Two posts carry a sideways-moving screw axis over a machine's table. Design the post; both are alike.

Datum: the front lower edge, mid-thickness; y back, z up. The table offers 9 mm clearance holes for M8 at y 15, 60 and 105, and 5 mm pins at y 36 and 84 standing 9 high. The axis lies against the post's front: M6 screws at z 296 and 398, entering 14.5, and a 5 mm pin at z 347. A tie bar between the posts is held by an M8 screw through (60, 178).

The axis joins both posts at the top. At an emergency stop it pushes each sideways with up to 635 N at z 347. About 200 N hangs 100 in front.

Room: 20 thick, 124 deep, 420 high. Sixty a year.

Sideways push decides this part, since the post is thin in that direction. I mill it from 6061 plate, 15 thick, 120 deep and 406 high.

Even if the top were free, the foot would see 635 x 347 / (120 x 15² / 6) = 49 MPa, far below what the alloy yields at. With the top held, the foot's moment is 110 N m. Over half the thickness, 7.5 mm, that pulls 14.7 kN, or 4.9 kN on each of three M8 screws. Their threads are 20 deep, in the middle of the foot.

The depth of 120 takes the hanging load easily, so the upper rear corner is cut off at 45°, 80 mm each way. The front stays whole up to 406, which leaves 5 mm above the top M6 thread.

Pin holes are 12 deep: H7 in the foot, and 4.98 mm in the front so that this one keeps its pin.

The model, in CadQuery:

```python
"""Gantry post."""

import cadquery as cq

SIDES = (-1, 1)
PITCH = {3: 0.5, 4: 0.7, 5: 0.8, 6: 1, 8: 1.25, 12: 1.75}
CORE = {3: 2.5, 4: 3.3, 5: 4.2, 6: 5, 8: 6.8, 12: 10.2}
CLEAR = {3: 3.4, 4: 4.5, 5: 5.5, 6: 6.6, 8: 9}
DOWEL_TIGHT = 0.02  # the hole that keeps a dowel is reamed under size; its mate is H7
TABLE_Z = 890
SEAT_DEPTH = 1
SEAT_Z = TABLE_Z - SEAT_DEPTH
GANTRY_X = 170
GANTRY_T = 15
GANTRY_D = 120
GANTRY_H = 406
GANTRY_TOP = 40
GANTRY_BOLTS, GANTRY_DOWELS = (15, 60, 105), (36, 84)
TIE_Y = 60
TIE_Z = 178
X_ORIGIN = 228
X_HEIGHT = 1236
MOUNT_HOLES = [(X_ORIGIN + s * GANTRY_X, t * 51) for s in SIDES for t in SIDES]
MOUNT_DOWELS = [(X_ORIGIN + s * GANTRY_X, 0) for s in SIDES]


def turned(profile, spots):
    """Revolved cutters that run along the workplane's normal from each spot."""
    cutter = cq.Workplane("XZ").polyline(profile).close().revolve(360, (0, 0), (0, 1)).val()
    return spots.eachpoint(lambda loc: cutter.moved(loc), True)


def drilled(d, depth, spots):
    """Blind holes that end in the drill's point."""
    return turned([(0, 0), (d / 2, 0), (d / 2, depth), (0, depth + 0.3 * d)], spots)


def tapped(size, depth, spots):
    """Blind threads, drilled three pitches deeper."""
    core = CORE[size]
    deep = depth + 3 * PITCH[size]
    return turned(
        [
            (0, 0),
            (size / 2, 0),
            (size / 2, depth),
            (core / 2, depth),
            (core / 2, deep),
            (0, deep + 0.3 * core),
        ],
        spots,
    )


def on_bottom(ys):
    return cq.Workplane("XY").pushPoints([(0, y) for y in ys])


def on_front(zs):
    return cq.Workplane("ZX").pushPoints([(z, 0) for z in zs])


post = (
    cq.Workplane("YZ")
    .polyline([(0, 0), (GANTRY_D, 0), (GANTRY_D, GANTRY_H - GANTRY_D + GANTRY_TOP), (GANTRY_TOP, GANTRY_H), (0, GANTRY_H)])
    .close()
    .extrude(GANTRY_T / 2, both=True)
)
post = (
    post.cut(tapped(8, 20, on_bottom(GANTRY_BOLTS)))
    .cut(drilled(5, 12, on_bottom(GANTRY_DOWELS)))  # H7
    .cut(tapped(6, 18, on_front([X_HEIGHT - SEAT_Z + y for y in sorted({y for _, y in MOUNT_HOLES})])))
    .cut(drilled(5 - DOWEL_TIGHT, 12, on_front([X_HEIGHT - SEAT_Z - MOUNT_DOWELS[0][1]])))
)
post = post.moveTo(TIE_Y, TIE_Z).circle(CLEAR[8] / 2).cutThruAll()

result = post
```
